On the front of a conveyor's 3 mm sheet-metal chain cover, a 12 mm upright rod with a photocell must be held so that it can be slid and turned by hand and then locked from the front. With the cover's front face as x 0 and its top edge as z 0, the rod's axis is 12.5 mm ahead. Two M5 screws come through the cover from behind, 16 mm either side of the rod at z -18, and reach 9 mm past its face. A 200 N knock may act at z 88 when the rod is at its highest. There are 40 mm of free depth in front. The yearly need is 240, for dry halls.

A block with a reamed bore guides the rod over its full height, which a bent sheet clip would not. I saw it from aluminium 6061-T6 flat bar: 25 mm deep, 48 wide and 28 high, with its top level with the cover's edge.

The worst knock pulls the rod forward. The block then tips about its lower edge, 10 mm below the screws: 200 N x 116 mm / 10 mm = 2.3 kN, about 1.2 kN a screw. The M5 threads are 11 mm deep, so the screws' full 9 mm hold in aluminium, and they stay well clear of the bore.

An M5 set screw runs from the front face into the bore, 8 mm above the two fixing screws, and locks height and direction together. Drilling, reaming and tapping finish the part. It is tumbled and left bare.

CAD program (build123d, mm):

```python
"""Sensor clamp, drawn about its middle, on the rod's axis. The cover's front face lies at x 12.5 and its top edge at z 14; -x looks ahead."""

from build123d import *

X = Vector(1, 0, 0)
Z = Vector(0, 0, 1)
SIDES = (-1, 1)  # left, right
PITCH = {3: 0.5, 4: 0.7, 5: 0.8, 6: 1, 8: 1.25, 10: 1.5, 12: 1.75, 16: 2}  # ISO metric coarse
CELL_ROD_X = -12.5
CELL_ROD_D = 12
CLAMP = (48, 28)
CLAMP_OFFSET = 4
CLAMP_PITCH = 32
CLAMP_THREAD = 11


def facing(point, way):
    """The place at a point whose z axis looks that way."""
    return Plane(origin=point, z_dir=way).location


def rods(d, length, way, points, mode=Mode.ADD):
    with Locations(*(facing(p, way) for p in points)):
        Cylinder(d / 2, length, align=(Align.CENTER, Align.CENTER, Align.MIN), mode=mode)


def holes(d, way, points, reach=30):
    """Holes through all that lies within reach of the points."""
    rods(d, 2 * reach, way, [Vector(p) - Vector(way) * reach for p in points], Mode.SUBTRACT)


def tapped(d, depth, way, points):
    """Blind threads, with the core hole three pitches deeper."""
    rods(d, depth, way, points, Mode.SUBTRACT)
    rods(d - PITCH[d], depth + 3 * PITCH[d], way, points, Mode.SUBTRACT)


with BuildPart() as part:
    Box(-2 * CELL_ROD_X, *CLAMP)
    holes(CELL_ROD_D, Z, [(0, 0, 0)])
    tapped(5, CLAMP_THREAD, -X, [(-CELL_ROD_X, s * CLAMP_PITCH / 2, -CLAMP_OFFSET) for s in SIDES])
    rods(5, -CELL_ROD_X, -X, [(0, 0, CLAMP_OFFSET)], Mode.SUBTRACT)

result = part.part
```
